A return pulley's sliding yoke must be drawn back to keep a rope tight. An M3 × 25 cap screw pulls it, and this piece sits under the screw's head. Datum: the rear face of a fixed plate.

- Plate: 6 mm thick, with a 5 mm bore, chamfered 0.3 mm at the datum.
- Yoke: its threaded end lies 8.6 mm ahead of the datum. It can move back 2.6 mm, until it meets the plate.
- Spring: 9 mm outside, 6.8 mm inside; it stands on the plate and gives 55 N at 10.5 mm length. It must push the screw rearward whenever the rope goes slack.
- Under load the pulley pulls forward with up to 620 N. That must go into the plate, not through the spring.
- A motor lies 8.5 mm below the axis.
- 200 a year, adjusted from behind.

The piece needs a guide, a hard stop and a spring seat, all round one axis, so it is a single turning. Free-cutting brass slides well in the aluminium plate.

A 4.95 mm nose reaches 5 mm into the plate's bore. After the full 2.6 mm of take-up, 2.4 mm of it is still in the bore. Behind it a 6.5 mm body, 10.5 mm long, passes inside the spring, and a 9 mm flange holds the spring at its set length.

When the rope pulls, the body's shoulder stands on the plate. Outside the bore's chamfer it bears on π/4 × (6.5² − 5.6²) = 8.5 mm²: 620 / 8.5 = 73 MPa, which both metals take. The 3.2 mm bore passes the screw, which still reaches 4.4 mm into the yoke.

CAD program (build123d, mm):

```python
"""Tensioner. Slides in the motor plate, and draws a pulley's yoke by a screw. A spring under its flange takes up slack; under load its shoulder stands on the plate."""

import math
from build123d import *

TENSIONER_NOSE, TENSIONER_D, TENSIONER_L, TENSIONER_FLANGE = (5, 5), 6.5, 10.5, (9, 1.5)


def chamfered(outline):
    """The corners of an outline, with each (x, y, c) cut back by c."""
    points = []
    for before, here, after in zip([outline[-1], *outline], outline, [*outline[1:], outline[0]]):
        for other in (before, after) if len(here) > 2 else ():
            part = here[2] / math.dist(here[:2], other[:2])
            points.append((here[0] + (other[0] - here[0]) * part, here[1] + (other[1] - here[1]) * part))
        points += [here] * (len(here) == 2)
    return points


def shape(outline, plane=Plane.XZ):
    """A flat face from its corners; on the usual plane, the half section of a turned piece."""
    return plane * Face(Wire.make_polygon(chamfered(outline)))


TENSIONER_BORE, TENSIONER_END = 3.2, TENSIONER_L + TENSIONER_FLANGE[1]
TENSIONER = [(TENSIONER_BORE / 2, -TENSIONER_NOSE[1]), (TENSIONER_NOSE[0] / 2 - 0.025, -TENSIONER_NOSE[1], 0.3), (TENSIONER_NOSE[0] / 2 - 0.025, 0),
             (TENSIONER_D / 2, 0), (TENSIONER_D / 2, TENSIONER_L), (TENSIONER_FLANGE[0] / 2, TENSIONER_L),
             (TENSIONER_FLANGE[0] / 2, TENSIONER_END, 0.3), (TENSIONER_BORE / 2, TENSIONER_END)]
outline = TENSIONER

with BuildPart() as piece:
    revolve(shape(outline), Axis.Z)

result = piece.part
```
